Inside a drone's rotor nacelle, leads rise past an aluminium block near the motor and must not rub on it.

- Hold a 3 mm lead with its centre 4 mm off the block's face, and a 6 mm lead 11 mm off, one above the other. In some places only the 6 mm lead is present.
- The block has one M3 thread, 7.5 mm to the side of the leads' line. The screw's head is 5.5 mm wide.
- The leads already have their plugs on, so they can't be threaded through.
- They must stay put under motor vibration, and come out again by hand for repair.
- Forty a year, from -10 to +40 °C.

Since the leads carry plugs, the cleat is open at the top. A 3.6 mm slit leads into the 6 mm hole, and a 2 mm slit goes on from there to the 3 mm hole. Each slit is narrower than the lead it passes, so the soft insulation squeezes through and can't shake back out. The small lead goes in first.

Sintered PA12 suits this. It has some give, it doesn't cut insulation, and forty small pieces a year fit into the gaps of other print runs.

The body is 9 mm wide and 10 mm long, with 1.5 mm of wall beside the large hole. Below the small lead 2.5 mm of nylon keeps it off the metal. A foot 3 mm thick reaches out to one side for the M3 screw, and the screw's head just clears the body.

CAD program (OpenSCAD, mm):

```openscad
// Cable cleat. Two leads are pressed in through its slit.

$fn = 96;

CLEAR_M3 = 3.4;  // ISO 273 clearance hole
FRAME_HALF = 58;
PLATE_T = 3;
CLAMP_T = 16;
LANES = [[81, 3], [88, 6]];  // position, lead diameter
CLEAT_SCREW = 7.5;

WIDTH = 10;
FOOT_T = 3;
eps = 0.01;

function lane_z(lane) = lane[0] - FRAME_HALF - PLATE_T - CLAMP_T;

low = lane_z(LANES[0]);
high = lane_z(LANES[1]);

module block(x0, x1, z0, z1) {
    translate([x0, z0]) square([x1 - x0, z1 - z0]);
}

// Side view, with z drawn as y
module profile() {
    difference() {
        union() {
            block(-4.5, 4.5, 0, high + 4.5);
            block(0, CLEAT_SCREW + 3.5, 0, FOOT_T);
        }
        for (lane = LANES)
            translate([0, lane_z(lane)]) circle(d = lane[1]);
        block(-1, 1, low, high + eps);
        block(-1.8, 1.8, high, high + 5);
    }
}

module cleat() {
    difference() {
        rotate([90, 0, 0])
            linear_extrude(height = WIDTH, center = true) profile();
        translate([CLEAT_SCREW, 0, -eps])
            cylinder(d = CLEAR_M3, h = FOOT_T + 2 * eps);
    }
}

cleat();
```
